- Sheet for the 8 mm middle band of a servo stator. The band lies open between two 60 mm square housings and is clamped by them.
- Datum: motor axis, x and y along the square's sides.
- Rotor: 29.2 mm across, needs 0.4 mm of air. Its ten magnets are 6.8 mm wide and give about 1 T.
- Twelve coils, one to a tooth, the first tooth at 15°. Slot paper is 0.2 mm thick.
- Four M3 tie screws at (±17.2, ±26.8).
- Slotted spring pins, which earth the sheets: 2 mm at (27, −15.5); 1.5 mm at radius 26.4, −15°.
- M5 fixing screws with 8.5 mm heads pass the corners at (±24.75, ±24.75).
- Field alternates at up to 417 Hz.
- Sixteen per motor, 320,000 a year.

The field alternates at up to 417 Hz, so the band is built from thin sheet: 0.5 mm M400-50A, stamped in a progressive die.

The 30 mm bore gives the 0.4 mm of air. A tooth is 4.2 mm wide. One magnet's flux loads it to 6.8 × 1/4.2 = 1.6 T, near the steel's useful limit, so a slimmer tooth would saturate. The slots run out to 23.2 mm beside each tooth and open to the bore through a 2 mm mouth. Their corners have 0.3 mm radii.

The outline fills the 60 mm square, flush with the housings, except that the front one's casting draft leaves the band 0.2 mm proud of it on all sides but +y. Its corners are cut back to 20.3 mm from each centre line, with a 4.5 mm radius, so the M5 heads pass. This leaves 1.4 mm of steel beside each 3.4 mm tie hole, the narrowest web there. The two pin holes are punched to the pins' nominal sizes, so the pins grip every sheet.

CAD program (build123d, mm):

```python
"""Stator lamination."""

from math import cos, radians, sin
from build123d import *

FRAME = 60
RELIEF, RELIEF_R, EAR_R = 20.3, 4.5, 2  # corner reliefs for the heads of the M5 fixing screws
CLEAR = {2: 2.4, 2.5: 2.9, 3: 3.4, 4: 4.5}
TIE_AT = (17.2, 26.8)
DOWEL_D = 2
DOWEL_AT = (27, -15.5)
POCKET_AT = (14.2, 23.8)
POCKET_R = 2.5
SLOTS, TOOTH_0 = 12, 15
SHEET_T = 0.5
STATOR_BORE = 30
CORE_PIN_D, CORE_PIN_AT, CORE_PIN_ANGLE = 1.5, 26.4, -15  # a spring pin bites the bare edge of all 24 sheets (these 16 and the stator's 8 end sheets), and bonds them for earth
TOOTH_W, SHOE_X, YOKE_X, SLOT_MOUTH, SLOT_R = 4.2, 16, 23.2, 2, 0.3


def polar(radius, angle):
    return radius * cos(radians(angle)), radius * sin(radians(angle))


def corners(x, y):
    return [(x, y), (-x, y), (-x, -y), (x, -y)]


TIE_HOLES = corners(*TIE_AT)
CORE_PIN_HOLE = polar(CORE_PIN_AT, CORE_PIN_ANGLE)
BAND_HOLES = [(CLEAR[3], TIE_HOLES), (DOWEL_D, [DOWEL_AT]), (CORE_PIN_D, [CORE_PIN_HOLE])]


def frame_outline(inset=0, pockets=False, side_stock=0):
    """The square with its corner reliefs, and with the pockets of the tie screws if asked for."""
    half, relief = FRAME / 2 - inset, RELIEF - inset
    with BuildSketch() as outline:
        with Locations((0, side_stock / 2)):
            Rectangle(2 * half, 2 * half + side_stock)
        with Locations(*corners(relief + 10, relief + 10)):
            RectangleRounded(20, 20, RELIEF_R + inset, mode=Mode.SUBTRACT)
        if pockets:
            with Locations(*corners(POCKET_AT[0] - inset + 10, POCKET_AT[1] - inset + 10)):
                RectangleRounded(20, 20, POCKET_R + inset, mode=Mode.SUBTRACT)
        ears = [v for v in outline.vertices() if abs(v.X) > half - 0.01]
        cheeks = [v for v in outline.vertices() if abs(v.Y) > half - 0.01]
        steps = [v for v in outline.vertices() if pockets and abs(abs(v.Y) - POCKET_AT[1] + inset) < 0.01 and abs(v.X) > relief - 0.01]
        fillet(ears + cheeks + steps, EAR_R - inset)
    return outline.sketch


def beside_tooth(x, y):
    """A point along and across a tooth, as seen from the slot next to it."""
    turn = radians(180 / SLOTS)
    return x * cos(turn) + y * sin(turn), y * cos(turn) - x * sin(turn)


def slot_outline(inset=0):
    """The slot that lies on +x, with its mouth open to the bore."""
    turn, mouth = radians(180 / SLOTS), SLOT_MOUTH / 2 - inset
    flank, shoe, yoke = TOOTH_W / 2 + inset, SHOE_X + inset, YOKE_X - inset
    half = [(STATOR_BORE / 2 - 1, -mouth), ((shoe - mouth * sin(turn)) / cos(turn), -mouth), beside_tooth(shoe, flank), beside_tooth(yoke, flank)]
    with BuildSketch() as slot:
        Polygon(*half, (yoke / cos(turn), 0), *[(x, -y) for x, y in reversed(half)], align=None)
        fillet([v for v in slot.vertices() if abs(v.Y) > mouth + 0.01], SLOT_R)
    return slot.sketch


outline = frame_outline()
holes = BAND_HOLES

with BuildPart() as sheet:
    with BuildSketch():
        add(outline)
        Circle(STATOR_BORE / 2, mode=Mode.SUBTRACT)
        with PolarLocations(0, SLOTS, TOOTH_0 + 180 / SLOTS):
            add(slot_outline(), mode=Mode.SUBTRACT)
        for d, places in holes:
            with Locations(*places):
                Circle(d / 2, mode=Mode.SUBTRACT)
    extrude(amount=SHEET_T)

result = sheet.part
```
